Design the body that holds a drive's latch. Origin: case front, centreline, underside; the aisle is at -x. Room: 38.4 wide, 9.5 high, to x -14.

- Tab: x -6.25 to 0, 2.2 thick. M2.5 thread-forming screws at (-3, ±15.1) rise 2.5 above it.
- Catch: 5.8 x 2.2 section, centred at x -4.1, z 7.35. It slides along y through the +19.2 side, reaches 11.9 inside and travels 4.8. Its spring is 2.2 in diameter, 17 long.
- Lever: 2 mm pin at (-10.6, 15.4). The blade covers y 17.7 to -6.1, z 0.3 to 7.7, back at x -9.8. A 2.2-wide arm points rearward and must stop at 45°. A coil spring sits under the hub.
- Light pipes at y 0.67 and 4.87, z 3.46: 2.2 in diameter, 1.6 at the front. Their lamps, just behind x 0, must not mix; between them the drive leaves z 2.2 to 3.96 free, under its circuit board.

A fingertip must reach behind the blade's free end. Loads: catch 100 N, arm stop 190 N, pin 155 N. 100,000 a year.

So many hollows between thin, loaded walls call for zinc die casting. A front slide forms the lever's recess and a side slide the catch's channel. The outside has 0.8° of draft.

The block is 13.2 long. The channel gives the catch 0.25 play all round at its mouth and leaves a 0.8 roof. A funnel leads the spring into a drilled 2.35 bore. The blind screw holes are 3.1 deep, and the one under the channel ends 0.7 below it.

The pin is held above and below the lever, in walls of 1.4 and 1.5, through a 1.98 hole that grips it. A slanted wall meets the open arm flat: 190 N on at least 6 mm² is about 32 MPa.

Beside the blade, a scoop 12 wide and 5.9 deep admits the fingertip. It is open below.

Troughs from beneath take the light pipes and end in shoulders. Between them a 1.2 rib reaches 3 past the rear face to part the lamps' light. Two further hollows core out the underside.

CAD program (CadQuery, mm):

```python
"""Latch block."""

from math import cos, radians, sin, tan

import cadquery as cq

LENGTH, WIDTH, HEIGHT = 305, 38.4, 9.5
EDGE = WIDTH / 2
CORNER = 0.4
PLAY = 0.2  # at the tab's end
TAB_L = 6.25
TAB_T = 2.2
TAB_HOLES = [(LENGTH - 308, EDGE - y) for y in (4.1, 34.3)]
LED_Z = 3.46
LED_YS = (EDGE - 14.33, EDGE - 18.53)
BLOCK_L = 13.2
PIN_AT = (-10.6, EDGE - 3.8)
PIN_HOLE = 1.98
DRAFT, POCKET_DRAFT, LEVER_DRAFT, SLIDE_DRAFT = 0.8, 2, 1, 0.5
REBATE = TAB_L + PLAY
RECESS_Y = 18.1
RECESS_Z = (1.5, 8.1)
CHEEK_Y = 7.6
SCOOP_X, SCOOP_Y, SCOOP_TOP = -7.3, -2, 8.7  # room for a fingertip or a gripper, open toward the next drive
HUB_X, HEEL_X, SWEEP_Y, SWEEP, SWEEP_H = -8.05, -5.4, 13, (4.2, 4.2), 7.9  # floors behind the lever; room for its swing
TROUGH_H, BOSS_PILOT, BOSS_DEPTH = 2.8, 2.3, 3.1  # the screws' holes end under the catch's channel
BARRIER = (4, 1.2, 1.5)  # rib that keeps the light of the two LEDs apart
CORE_OUTS = [(-2.8, 9.7, 3.2, 5), (-3.6, -7, 4.8, 10.4)]  # x, y, width, length
PIPE_HOLE = 2
PIPE_BODY = 2.2
LEVER_T = 3
HUB_R = 2.3
SWING = 45
LEVER_Z = 0.3
FINGER_Z = 6.3
ARM_YS = (-2, 0.2)
BACK = LEVER_T - HUB_R
SEAT_X = PIN_AT[0] + BACK + (FINGER_Z - LEVER_Z) * tan(radians(LEVER_DRAFT))  # the shut lever lies on this face
COIL_R = 1.3
COIL_WIRE = 0.3
COIL_LEG = 6
LEG_X, LEG_ROOM, LEG_Z = COIL_R + COIL_WIRE / 2, COIL_LEG + 0.8, (RECESS_Z[0], 2.7)
ROOMS = [  # in the block's front: from y, to y, floor, from z, to z
    (-RECESS_Y, SCOOP_Y, SCOOP_X, -1, SCOOP_TOP), (-RECESS_Y, CHEEK_Y, SEAT_X, -1, SCOOP_TOP),  # fingertip and blade
    (0, RECESS_Y, SEAT_X, *RECESS_Z), (11.2, RECESS_Y, HUB_X, *RECESS_Z),  # root and hub
    (PIN_AT[1] - LEG_ROOM, RECESS_Y, PIN_AT[0] + LEG_X, *LEG_Z),  # spring
    (12.6, 17.3, HEEL_X, LEG_Z[1], 6.5), (12.6, 16.3, HEEL_X, LEG_Z[1], RECESS_Z[1])]  # heel and finger
CATCH_X = -4.8
NOSE_W = 3.6
CATCH_Z = 7.35
CATCH_W = 5.8
CATCH_T = 2.2
CATCH_L = 11.9
CATCH_PLAY = 0.25
SPRING_L = 17
SPRING_BORE = 2.35
SPRING_SEAT, FUNNEL, STROKE = 0.8, 1.6, 4.8  # the spring sits in the catch's tail; a funnel leads it to its bore
CHANNEL_X, CHANNEL_L = CATCH_X + NOSE_W - CATCH_W / 2, CATCH_L + STROKE
SPRING_Y = EDGE - CATCH_L + SPRING_SEAT


def tapered(plane, at, width, height, depth, angle, radius=CORNER, end=0):
    """A rounded prism that narrows by its draft as it leaves the plane."""
    outline = cq.Sketch().push([at]).rect(width, height).reset().vertices().fillet(radius).reset()
    prism = cq.Workplane(plane).placeSketch(outline).extrude(depth, taper=angle)
    if end:
        prism = prism.faces(cq.selectors.DirectionMinMaxSelector(plane.zDir)).edges().fillet(end)
    return prism


def arm_sweep():  # the open lever's arm lies flat on its slanted wall, which has the lever's draft
    flare = FINGER_Z * tan(radians(LEVER_DRAFT))  # the sizes hold at the finger's height; the foot is wider
    left, right = HEEL_X - SWEEP[0] - flare, HEEL_X + flare
    low, high = SWEEP_Y - SWEEP[1] - flare, SWEEP_Y + flare
    wall, s, c = ARM_YS[0] - flare, sin(radians(SWING)), cos(radians(SWING))
    wall_x = PIN_AT[0] + (wall - (low - PIN_AT[1]) * c) / s
    wall_y = PIN_AT[1] + (wall - (left - PIN_AT[0]) * s) / c
    outline = (
        cq.Sketch()
        .polygon([(wall_x, low), (right, low), (right, high), (left, high), (left, wall_y), (wall_x, low)])
        .vertices(">X or >Y")
        .fillet(CORNER + flare)
        .reset()
    )
    return cq.Workplane("XY").placeSketch(outline).extrude(SWEEP_H, taper=LEVER_DRAFT)


def underside_hollows():  # room for the tab; above it, troughs for the light pipes, core-outs and screw holes
    seat = cq.Plane.named("XY", (0, 0, TAB_T))
    hollows = tapered(cq.Plane.named("XY"), (0, 0), 2 * REBATE + 0.1, 2 * WIDTH, TAB_T, DRAFT).union(arm_sweep())
    for y in LED_YS:
        hollows = hollows.union(
            tapered(seat, (-REBATE / 2 + 0.5, y), REBATE + 1, PIPE_BODY + 0.5, TROUGH_H, POCKET_DRAFT, 0.2))
    for x, y, width, length in CORE_OUTS:
        hollows = hollows.union(tapered(seat, (x, y), width, length, TROUGH_H, POCKET_DRAFT, 1, 0.6))
    pilots = cq.Workplane(seat).pushPoints(TAB_HOLES).circle(BOSS_PILOT / 2).extrude(BOSS_DEPTH, taper=LEVER_DRAFT)
    return hollows.union(pilots)


def front_hollows():  # rooms for the lever, its spring and a fingertip; holes for the light pipes
    front = cq.Plane.named("YZ", (-BLOCK_L, 0, 0))
    hollows = cq.Workplane("XY")
    for near, far, floor, low, high in ROOMS:
        hollows = hollows.union(
            tapered(front, ((near + far) / 2, (low + high) / 2), far - near, high - low, BLOCK_L + floor, POCKET_DRAFT, end=0.3))
    pipes = (
        cq.Workplane("YZ", origin=(SEAT_X, 0, 0))
        .pushPoints([(y, LED_Z) for y in LED_YS])
        .circle(PIPE_HOLE / 2)
        .extrude(-SEAT_X - REBATE + 1, taper=POCKET_DRAFT)
    )
    return hollows.union(pipes)


def catch_channel():
    channel = tapered(cq.Plane.named("XZ", (0, EDGE, 0)), (CHANNEL_X, CATCH_Z), CATCH_W + 2 * CATCH_PLAY,
                      CATCH_T + 2 * CATCH_PLAY, CHANNEL_L + FUNNEL, SLIDE_DRAFT, 0.3)
    funnel = (
        cq.Workplane("XY", origin=(CHANNEL_X, EDGE - CHANNEL_L - FUNNEL, 0))
        .polyline([(-SPRING_BORE / 2, 0), (SPRING_BORE / 2, 0),
                   (SPRING_BORE / 2 + WIDTH, WIDTH), (-SPRING_BORE / 2 - WIDTH, WIDTH)])
        .close()
        .extrude(HEIGHT)
    )
    return channel.intersect(funnel)


drilled = True

block = (
    tapered(cq.Plane.named("XY"), (-BLOCK_L / 2, 0), BLOCK_L, WIDTH, HEIGHT, DRAFT, 0.5, 0.25)
    .union(tapered(cq.Plane.named("XY", (0, 0, TAB_T)), (1, sum(LED_YS) / 2), *BARRIER, POCKET_DRAFT))
    .cut(underside_hollows())
    .cut(front_hollows())
    .cut(catch_channel())
)
if drilled:
    spring_bore = cq.Workplane("XZ", origin=(CHANNEL_X, SPRING_Y, CATCH_Z)).circle(SPRING_BORE / 2).extrude(SPRING_L)
    pin_hole = cq.Workplane("XY", origin=(*PIN_AT, 0)).circle(PIN_HOLE / 2).extrude(HEIGHT)
    block = block.cut(spring_bore).cut(pin_hole)

result = block
```
